The driven wheels of a pallet shuttle sit very close to their bearings, and this is the metal core of one. Distances run outward from the frame's side plate. The bearing housing, about 75 mm in diameter there, reaches to 31 mm; its inner ring, 40 mm in diameter, reaches to 40.2. The axle has a step at 43 and beyond it a 25 mm seat with an 8 × 7 × 25 key, ending at 70.3. A 30 mm washer and an M10 screw clamp the core against the step. A 7 mm thick polyurethane tyre is moulded on, from 27 to 77, and makes the wheel 100 mm across. It must not creep. The wheel bears 4.3 kN and may have to pass 110 N·m. We make 300 a year.

Since the tyre begins at 27 mm and the housing ends at 31, the core has to reach over the bearing. I turn it from C45 bar, 86 mm in diameter and 51 mm wide.

Its inner side is hollowed in two steps: 80 mm across and 7.5 mm deep round the housing, then 48 mm across to 16.5 mm deep round the inner ring. Both leave about 3 mm endways. The 25 mm bore is 27.5 mm long, and a 52 mm recess outside it takes the washer.

If one wheel passes all the torque, its key presses with 110 / 0.0125 / (17 × 3) = 173 MPa, which C45 bears. The keyway is broached.

Four grooves, 3 mm wide and 1.5 mm deep, keep the tyre from shifting sideways. They start 12 mm in, past the large hollow, where the rim is only 3 mm thick. As they run right round, they don't keep the tyre from creeping round the core, where 110 N·m pulls with 110 / 0.043 = 2,560 N. So I have the rim blasted and coated with a bonding agent for polyurethane before the tyre is moulded on; over 86 × π × 50 mm² the bond then bears 0.19 MPa in shear, which is little for it. Rim and bore stay free of zinc.

The part in build123d (millimetres):

```python
"""Drive hub. z runs outward from its inner face, which lies 26.5 mm from the side plate.

The rim is blasted and coated with a bonding agent for polyurethane before the tyre is moulded on; rim and bore stay free of zinc.
"""

import math
from build123d import *

TREAD_W = 50
WHEEL_W = TREAD_W + 1
KEYS = {22: (6, 6, 3.5, 2.8), 25: (8, 7, 4, 3.3), 30: (8, 7, 4, 3.3), 32: (10, 8, 5, 3.3), 35: (10, 8, 5, 3.3), 40: (12, 8, 5, 3.3)}  # DIN 6885 by shaft: width, height, depth in shaft, in hub
LEAD_IN = 1
JOURNAL_D = 25
HUB_D = 86
HUB_FACE = 44
HUB_RECESS = 52
HOUSING_ROOM, RING_ROOM = (80, 7.5), (48, 16.5)  # diameter and depth: a drive wheel reaches over its flange unit, whose middle is 34 mm from the tread's
RIM_GROOVES, RIM_GROOVE_W, RIM_GROOVE_D = [WHEEL_W / 2 + 8 * (k - 1.5) for k in range(4)], 3, HUB_D - 3  # they keep the tyre from shifting sideways


def outline(*corners):
    """A face through the corners (u, v); a third number rounds that corner."""
    area = sum(a[0] * b[1] - b[0] * a[1] for a, b in zip(corners, corners[1:] + corners[:1]))
    corners = corners if area > 0 else corners[::-1]
    turns = []
    for before, corner, after in zip(corners[-1:] + corners[:-1], corners, corners[1:] + corners[:1]):
        point, radius = Vector(*corner[:2]), corner[2] if len(corner) > 2 else 0
        back, on = (Vector(*before[:2]) - point).normalized(), (Vector(*after[:2]) - point).normalized()
        half = math.acos(max(-1, back.dot(on))) / 2
        run = radius / math.tan(half)
        crown = point + (back + on).normalized() * (radius / math.sin(half) - radius) if radius else None
        turns.append((point + back * run, crown, point + on * run))
    edges = []
    for (start, crown, end), following in zip(turns, turns[1:] + turns[:1]):
        if crown is not None:
            edges.append(Edge.make_three_point_arc(start, crown, end))
        if (following[0] - end).length > 1e-6:
            edges.append(Edge.make_line(end, following[0]))
    return Face(Wire(edges))


def turned(section):
    """A round piece about z from its half section (diameter, z)."""
    with BuildPart() as piece:
        with BuildSketch(Plane.XZ):
            add(outline(*[(d / 2, *rest) for d, *rest in section]))
        revolve(axis=Axis.Z)
    return piece.part


def holes(d, *places):
    with Locations(*places):
        Circle(d / 2, mode=Mode.SUBTRACT)


def grooved(blank, outside, floor, width, *starts):
    with BuildPart() as piece:
        add(blank)
        with BuildSketch(*[Plane.XY.offset(z) for z in starts]):
            Circle(outside / 2 + 1)
            holes(floor, (0, 0))
        extrude(amount=width, mode=Mode.SUBTRACT)
    return piece.part


HUB_OUTSIDE = [(HUB_D - 1, 0), (HUB_D, 0.5), (HUB_D, WHEEL_W - 0.5), (HUB_D - 1, WHEEL_W)]
DRIVE_HUB_INSIDE = [(HUB_RECESS + 2, WHEEL_W), (HUB_RECESS, WHEEL_W - LEAD_IN), (HUB_RECESS, HUB_FACE), (JOURNAL_D, HUB_FACE), (JOURNAL_D, RING_ROOM[1] + 0.6), (JOURNAL_D + 1.2, RING_ROOM[1]),
                    RING_ROOM, (RING_ROOM[0], HOUSING_ROOM[1]), HOUSING_ROOM, (HOUSING_ROOM[0], 0.5), (HOUSING_ROOM[0] + 1, 0)]


def hub_blank(inside):
    return grooved(turned(HUB_OUTSIDE + inside), HUB_D, RIM_GROOVE_D, RIM_GROOVE_W, *[z - RIM_GROOVE_W / 2 for z in RIM_GROOVES])


blank = hub_blank(DRIVE_HUB_INSIDE)
with BuildPart() as hub:
    add(blank)
    Box(JOURNAL_D / 2 + KEYS[JOURNAL_D][3], KEYS[JOURNAL_D][0], WHEEL_W, align=(Align.MIN, Align.CENTER, Align.MIN), mode=Mode.SUBTRACT)

result = hub.part
```
